In a hot-melt valve at 140 °C a hardened 3 mm needle slides 1.5 mm up and down through a 5.5 mm bore, past two O-rings of 1.5 mm cord whose centres are 7 mm apart; one holds back glue at 5 bar, the other air at up to 6 bar. This part fills the space between the rings and keeps the needle central. Whatever leaks past either ring must find its way to two opposite 2 mm holes in the bore's wall, midway between the rings, however the part is turned, and it has to come out again when the seals are changed. 120 a year.

Leakage needs a way out here, or glue would creep into the air side. Before they are squeezed, the rings leave 5.5 mm between them, so the bush is 5 mm long, with 0.25 mm at each end for them to widen.

I turn it from brass C360, which runs well on a hardened needle and cuts cleanly at this size. The bore is 3.05 mm and the outside 5.45 mm: 0.05 mm of play on needle and wall.

A groove 2 mm wide, turned down to 4.8 mm, runs round the middle, and a 1.5 mm hole crosses it. A leak along the needle goes out through the hole, round the groove and into the valve's drain holes, at any angle. A hook in the same cross hole pulls the bush out. The hole is drilled in a jig after parting off. A 3.05 mm reamer then goes through the bore again, because tumbling hardly reaches the burrs in there and the needle has only 0.025 mm a side; tumbling takes off the rest.

The model, in OpenSCAD:

```openscad
// Seal bush. Slides in, and is hooked out by its cross hole.

$fn = 96;

PACKING_D = 5.5;
VENT_D = 1.5;
// lantern between the seals; guides the needle
SEAL_BUSH = [  // [diameter, z]
    [5.45, -2.5], [5.45, -1], [4.8, -1], [4.8, 1], [5.45, 1], [5.45, 2.5],
    [3.05, 2.5], [3.05, -2.5]
];

module turned(outline) {
    rotate_extrude()
        polygon([for (p = outline) [p[0] / 2, p[1]]]);
}

difference() {
    turned(SEAL_BUSH);
    translate([0, -PACKING_D / 2, 0])
        rotate([-90, 0, 0])
            cylinder(d = VENT_D, h = PACKING_D);
}
```
